At the back of the scanner's frame, one member joins the drive box on the left to the corner on the right, 511 apart. It also hides a turning shaft and a cable.

Measure from the drive box and from the member's underside. Each neighbour has a plug 25.7 square and 14 long that enters the member, with an M4 thread from below, 7 in from the end. The 6 mm shaft runs the full length, 23 up and midway between front and back. A 4.5 mm cable enters from the front at 62 and leaves at 468, 14 up, through rubber grommets made for a 9 mm hole in a 2 mm wall. A hand control hangs on the member by a hook with a 30.1 opening. Somebody may lean on it with 250 N, and the shaft must still turn. Splashes are normal. Yearly need: 100.

A closed section shields shaft and cable and fits over the plugs, so this is 30 × 30 × 2 square tube in 6063-T6, sawn to 510, drilled and anodised. It is 26 square inside, and the hook slips over its outside.

250 N in the middle bends it by 250 × 510³ / (48 × 69,000 × 29,400) = 0.34 mm, at 16 MPa. The shaft's top is 2 mm below the upper wall, so it stays free.

Two 4.5 mm holes in the underside take the M4 screws into the plugs. Their play is there to set the frame's sides parallel before the screws are tightened. With a tube that fills the whole 511 between its neighbours it works only outwards: they can't be drawn together. So the tube is 510 long and leaves 0.5 free at each end, where the plug covers the gap from inside; the sides can move by the screws' full play, 0.5 either way. The screw holes stay in line with the plugs' threads, and so lie 6.5 from the tube's ends. Two 9 mm holes in the front wall take the grommets, low enough for the cable to pass under the shaft.

The part in CadQuery (millimetres):

```python
"""Rear member. The origin lies on the tube's axis, 179.5 from its left end and 15 above its underside; x runs to the right, y to the back and z up."""

import cadquery as cq

rail_x = 347.5
corner_w = 33
member_w = 30
member_wall = 2
plug_l = 14
end_gap = 0.5  # free at each end, so that the frame's sides can be drawn together
lead_holes_x, lead_h, lead_hole = (-118, 288), 14, 9
y_box_l = 151
CLEAR = {2.5: 2.9, 3: 3.4, 4: 4.5, 5: 5.5}
corner_in = rail_x - corner_w / 2
member_x = (y_box_l - corner_in, corner_in)  # the neighbours' faces
tube_x = (member_x[0] + end_gap, member_x[1] - end_gap)


def bar(width, r):
    """A square bar as long as the tube, with corners of radius r."""
    return (
        cq.Workplane("YZ", origin=(tube_x[0], 0, 0))
        .rect(width, width)
        .extrude(tube_x[1] - tube_x[0])
        .edges("|X")
        .fillet(r)
    )


member_screws_x = (member_x[0] + plug_l / 2, member_x[1] - plug_l / 2)

screw_holes = (
    cq.Workplane("XY", origin=(0, 0, -member_w / 2))
    .pushPoints([(x, 0) for x in member_screws_x])
    .circle(CLEAR[4] / 2)
    .extrude(member_wall)
)
lead_holes = (
    cq.Workplane("XZ", origin=(0, -member_w / 2, 0))
    .pushPoints([(x, lead_h - member_w / 2) for x in lead_holes_x])
    .circle(lead_hole / 2)
    .extrude(-member_wall)
)

result = (
    bar(member_w, member_wall + 0.5)
    .cut(bar(member_w - 2 * member_wall, 0.5))
    .cut(screw_holes)
    .cut(lead_holes)
)
```
